- Lever that seats and frees a server sled in its enclosure; 40,000 a year.
- Datum: pivot axis, sled's underside; x right, y rearward, z up. Millimetres.
- Bracket jaws: inner faces at z 2 and 13.6. Pins of 4 at the pivot and 3 at y 12.3 are tight in this part. It opens by 45 degrees, tip forward.
- Sled's side: x 8.45. Enclosure wall beyond it: front edge at y -5.1; slot from y 1.8. Open, nothing may catch in the slot.
- Seating: 350 N over the last 5, with at most 60 N by hand.
- Sled's face: y -9. Room in front: to y -29. USB plugs at x -51.5 and -31, z 9.7.
- Release latch: on a 2 mm pin at x -84.5, y -18, z 1.9 to 6.1, with a side spring; turns 10 degrees between stops.
- Torsion spring round the pivot: 9.8 outside, 7.8 inside.

To turn 60 N into 350 N, the lever needs at least 6:1. Pushed at the latch, it gives about 8.6:1 on average over the last 5 mm, but less at their start. There the wall's corner, at x 8.45 and y 6.8, rides on the claw's front, which is still turned by 29.3 degrees. The sled moves 12.3 mm per radian, so the lever gives 84.5 / 12.3 = 6.9:1 and takes 350 / 6.9 = 51 N. Friction of 0.15 at the claw acts like 8.5 degrees more and raises that to 350 × (8.45 + 6.8 × tan 37.8°) / 84.5 = 57 N, 3 N under the limit. For this the claw's front is a flat face at y 1.8, square to the sled's side. With a front that slants back by 0.8 mm to its tip, the same friction would take about 63 N, 3 N over the limit. Open, the claw turns back inside the sled's side. Closing, it leaves that side with 5.7 mm still to go. A square heel meets the wall's front edge and pushes the sled out again.

The grip is 7 × 4.5 mm and stays below z 5, under the USB plugs. A 60 N push bends it with 60 × 60.5 / 36.8 = 99 MPa. That is too much for a common moulding plastic, so I cast it in zinc. The tip rises to 9.8 to house the latch, and its pocket forms both stops and the spring's seat.

The hub is 10 mm high and hollow for the torsion spring, with a pillar inside the coil. The ring left around it is 1.6 mm thick and needs a load test. The arm is cored from below to avoid a thick lump. The pivot's bore is reamed to 3.98 so that the pin stays tight, and the casting is painted.

The model, in OpenSCAD:

```openscad
// Handle. About its pivot. In the enclosure's slot the claw draws the sled 5.7 home, at over 8:1 on average; the heel levers it 7 out; the tail carries the stop pin.

$fn = 96;
eps = 0.01;

T = 1.0;
PIVOT = [97, 9];
PIVOT_FIT = 3.98;
JAW_Z = 13.6;
STOP_R = 12.3;
STOP_D = 3;
GRIP_FRONT = -25;
GRIP_REAR = -18;
GRIP_TOP = 5;
HANDLE_Z = 0.5;
TIP_TOP = 9.8;
// claw and heel straddle the enclosure's wall, from its front edge at y = -5.1 to its slot at 1.8
CLAW_X = 11.3;
CLAW_Y = 1.8;
HEEL_Y = -5.3;
HUB_FOOT = 2 * T + 0.1;
HUB_Z = 3.4;
HUB_TOP = JAW_Z - 0.2;
LATCH_AT = [-84.5, -18];
LATCH_PIN = 2;
LATCH_TOP = 6.1;
COIL_R = 4.4;
COIL_WIRE = 1;

function rect(u0, u1, v0, v1) = [[u0, v0], [u1, v0], [u1, v1], [u0, v1]];

function unit(v) = v / norm(v);

// Rounds every corner of a counterclockwise polygon.
function fillet(points, r) =
    let (count = len(points))
    [
        for (i = [0 : count - 1])
            let (
                a = unit(points[i] - points[(i + count - 1) % count]),
                b = unit(points[(i + 1) % count] - points[i]),
                turn = atan2(cross(a, b), a * b),
                centre = points[i] + (b - a) * r / abs(sin(turn)),
                steps = ceil(abs(turn) * $fn / 360)
            )
            for (k = [0 : steps])
                let (heading = atan2(a.y, a.x) + turn * k / steps)
                centre + sign(turn) * r * [sin(heading), -cos(heading)]
    ];

// Raises a counterclockwise polygon from start to end, drawing in by the taper with sharp corners.
module prism(points, start, end, taper) {
    inset = (end - start) * tan(taper);
    count = len(points);
    normals = [
        for (i = [0 : count - 1])
            let (d = unit(points[(i + 1) % count] - points[i]))
            [-d.y, d.x]
    ];
    foot = [for (p = points) [p.x, p.y, start]];
    top = [
        for (i = [0 : count - 1])
            let (
                a = normals[(i + count - 1) % count],
                b = normals[i],
                p = points[i] + inset * (a + b) / (1 + a * b)
            )
            [p.x, p.y, end]
    ];
    polyhedron(
        points = concat(foot, top),
        faces = [
            [for (i = [0 : count - 1]) i],
            [for (i = [count - 1 : -1 : 0]) count + i],
            for (i = [0 : count - 1])
                let (j = (i + 1) % count)
                [i, count + i, count + j, j]
        ],
        convexity = 6
    );
}

// A round pad on the pivot's axis, drawing in by the taper from start to end.
module cone(d, start, end, taper) {
    height = abs(end - start);
    tip_r = d / 2 - height * tan(taper);
    translate([0, 0, start])
        mirror([0, 0, end > start ? 0 : 1])
            cylinder(h = height, r1 = d / 2, r2 = tip_r);
}

// Its walls are the latch's two stops and the seat of its spring.
module latch_room() {
    outline = [
        [-7.1, 10], [-7.1, 1.5], [-10, 1.5], [-10, -9], [1.6, -9],
        [1.6, -3.2], [4.5, -1.5], [4.5, 1.5], [-0.15, 4.2], [-0.15, 10]
    ];
    translate(LATCH_AT)
        prism(outline, HANDLE_Z - eps, LATCH_TOP + 0.2, 2);
}

face = -PIVOT.y;
lx = LATCH_AT.x;
ly = LATCH_AT.y;
knee = [-18, GRIP_FRONT];
elbow = [-24, GRIP_REAR];
shoulder = [-10, face];
heel = [8.2, face];
tip = [[lx - 8.5, face], [lx - 8.5, ly - 1], [lx + 6, GRIP_FRONT]];

along = [knee.x - elbow.x, knee.y - elbow.y, 0];
rise = [shoulder.x - knee.x, shoulder.y - knee.y, HUB_TOP - GRIP_TOP];
// normals of the two planes that meet at the knee
slopes = [
    [0, GRIP_TOP - HUB_TOP, face - GRIP_FRONT],
    cross(along, rise)
];

// Trims off what stands above the slopes, sunk by the depth.
module below_slopes(depth = 0) {
    difference() {
        children();
        for (n = slopes)
            translate([knee.x, knee.y, GRIP_TOP])
                rotate([0, acos(n.z / norm(n)), atan2(n.y, n.x)])
                    translate([-100, -100, -depth])
                        cube([200, 200, 50]);
    }
}

module arm() {
    below_slopes()
        prism([elbow, knee, heel, shoulder], HANDLE_Z, HUB_TOP, 1);
}

module core() {
    core_outline = [[-20.5, -18.2], [-17.6, -22.3], [2.5, -10], [2, -8.2], [-7.6, -8.2], [-9, -11]];
    below_slopes(2)
        prism(fillet(core_outline, 0.8), HANDLE_Z - eps, HUB_TOP - 3, 2);
}

module grip() {
    difference() {
        prism(
            [each tip, knee, heel, shoulder, elbow, [lx + 9.5, GRIP_REAR], [lx + 3, face]],
            HANDLE_Z, TIP_TOP, 1
        );
        translate([0, face + eps, 0])
            rotate([90, 0, 0])
                linear_extrude(face - GRIP_FRONT + 2 * eps)
                    polygon([
                        [lx + 3, TIP_TOP], [lx + 9.5, GRIP_TOP], [10, GRIP_TOP],
                        [10, TIP_TOP + eps], [lx + 3, TIP_TOP + eps]
                    ]);
    }
}

module heel_pad() {
    prism(
        [
            [-9.6, face - 0.4], [7, face - 0.4], [CLAW_X, HEEL_Y - 1.6], [CLAW_X, HEEL_Y],
            [5, HEEL_Y], [0, 0], [-9, 0]
        ],
        HUB_Z, HUB_TOP, 1
    );
}

// its front is square to the sled's side
module claw() {
    prism([[5, CLAW_Y], [CLAW_X, CLAW_Y], [CLAW_X, CLAW_Y + 2.8], [3.5, 6]], HUB_Z, HUB_TOP, 1);
}

module tail() {
    prism(
        [
            [-3.5, 5],
            [3.5, 5],
            for (i = [0 : $fn / 2])
                let (a = i * 360 / $fn)
                [3.5 * cos(a), STOP_R + 3.5 * sin(a)]
        ],
        HUB_Z, HUB_TOP, 1
    );
}

difference() {
    union() {
        difference() {
            union() {
                grip();
                arm();
                heel_pad();
                cone(15.6, HUB_Z, HUB_TOP, 1);
                claw();
                tail();
            }
            linear_extrude(HUB_Z) polygon(rect(0.5, 12, -20, 0));
            linear_extrude(HUB_Z) polygon(rect(-12, 12, face - 0.6, 0));
            core();
            cone(12.4, HUB_Z - eps, 11, 2);    // room for the spring
            prism(rect(-11, -2, -COIL_R - COIL_WIRE / 2 - 0.15, -2.2), HUB_Z - eps, 9, 2);
        }
        cone(7.2, 11 + eps, HUB_FOOT, 1);
    }
    cylinder(h = HUB_TOP + eps, d = PIVOT_FIT);
    translate([0, STOP_R, 0]) cylinder(h = HUB_TOP + eps, d = STOP_D);
    latch_room();
    translate(LATCH_AT) cylinder(h = TIP_TOP + eps, d = LATCH_PIN);
}
```
